On the left bow of our combat robot we want a point that an opponent meets before it meets the thin wall. One a year.

The bow wall is 1.5 mm steel and runs back at 28° to the robot's middle plane. The deck, also 1.5 mm, is welded along its top. Measured along the wall, that edge climbs 34 mm in 100; outward from the wall, the deck's slope carries on down by 24 mm in 100. The point should lie in that same slope, on top of the deck, and reach at least 50 mm out from the wall, measured level.

A strut comes up from the wall beneath it and meets its underside 46 mm out, 20 mm wide. Both strut and deck can be welded to. Expect a shove of 700 N on the tip, directed at the wall.

The shove runs along the plate towards the wall, so a flat triangle carries it without a fold. It is laser-cut from 3 mm S235, twice the deck's gauge, which welds readily to the deck and to the strut.

The base is 97 mm long and laps 10 mm onto the deck. That gives a weld on the deck's face instead of on its edge, and spreads the shove along the bow.

The tip is drawn 74 mm from the base and rounded to a 6 mm radius, which takes off 5 mm. Less the lap, that leaves 57 mm of level reach beyond the wall, against the 50 asked. The strut's line at 46 mm is then close behind the tip, so only some 11 mm overhangs it. The prong is painted after welding.

CAD program (FreeCAD, mm):

```python
"""Bow prong, drawn flat: x runs aft along the base from its front corner, y out to the tip.

The outline is worked out for the right bow. On the left bow the plate lies turned over, with +z down.
"""

import math

import FreeCAD as App
import Part
from FreeCAD import Vector

RIGHT = 1
NOSE_BASE = (158, 115)
HIP = (596, 350)
DECK_FRONT_Z = 112
DECK_SLOPE = 22.3
DECK_CAMBER = 3
PRONG_T, PRONG_R, PRONG_LAP = 3, 6, 10
BOW_PRONG = (83, 175, 62)  # from and to along the wall, reach


def onto(plane, x, y):
    """The point of a sloping plane above (x, y)."""
    origin, normal = plane
    z = origin.z - (normal.x * (x - origin.x) + normal.y * (y - origin.y)) / normal.z
    return Vector(x, y, z)


def wall(a, b, side):
    """The upright plane from a to b in plan, facing outward: its origin, x direction and normal."""
    along = Vector(b[0] - a[0], side * (b[1] - a[1]), 0).normalize()
    return Vector(a[0], side * a[1], 0), along, Vector(-along.y, along.x, 0) * side


def under(plane, roof, along, out):
    """The point beneath a sloping plane, along a wall and out from it."""
    origin, x_dir, z_dir = plane
    foot = origin + x_dir * along + z_dir * out
    return onto(roof, foot.x, foot.y)


def deck_plane(side, offset):
    """The deck's origin and normal, raised by offset."""
    rise, fall = math.tan(math.radians(DECK_SLOPE)), math.tan(math.radians(DECK_CAMBER))
    normal = Vector(-rise, side * fall, 1).normalize()
    return Vector(NOSE_BASE[0], 0, DECK_FRONT_Z) + normal * offset, normal


def bow_prong_outline(side):
    """The front prong lies on the deck's edge: the length of its base and its tip."""
    bow, top = wall(NOSE_BASE, HIP, side), deck_plane(side, PRONG_T / 2)
    start, end = (under(bow, top, s, -PRONG_LAP) for s in BOW_PRONG[:2])
    x_dir = (end - start).normalize()
    y_dir = (top[1] * side).cross(x_dir)
    tip = under(bow, top, sum(BOW_PRONG[:2]) / 2, BOW_PRONG[2]) - start
    return (end - start).Length, (tip.dot(x_dir), tip.dot(y_dir))


def pointed_plate(base, tip):
    z = -PRONG_T / 2
    corners = [Vector(0, 0, z), Vector(base, 0, z), Vector(tip[0], tip[1], z)]
    outline = Part.makePolygon(corners + corners[:1])
    plate = Part.Face(outline).extrude(Vector(0, 0, PRONG_T))
    tip_edge = max(plate.Edges, key=lambda e: e.CenterOfMass.y)
    return plate.makeFillet(PRONG_R, [tip_edge])


result = pointed_plate(*bow_prong_outline(RIGHT))
Part.show(result)
```
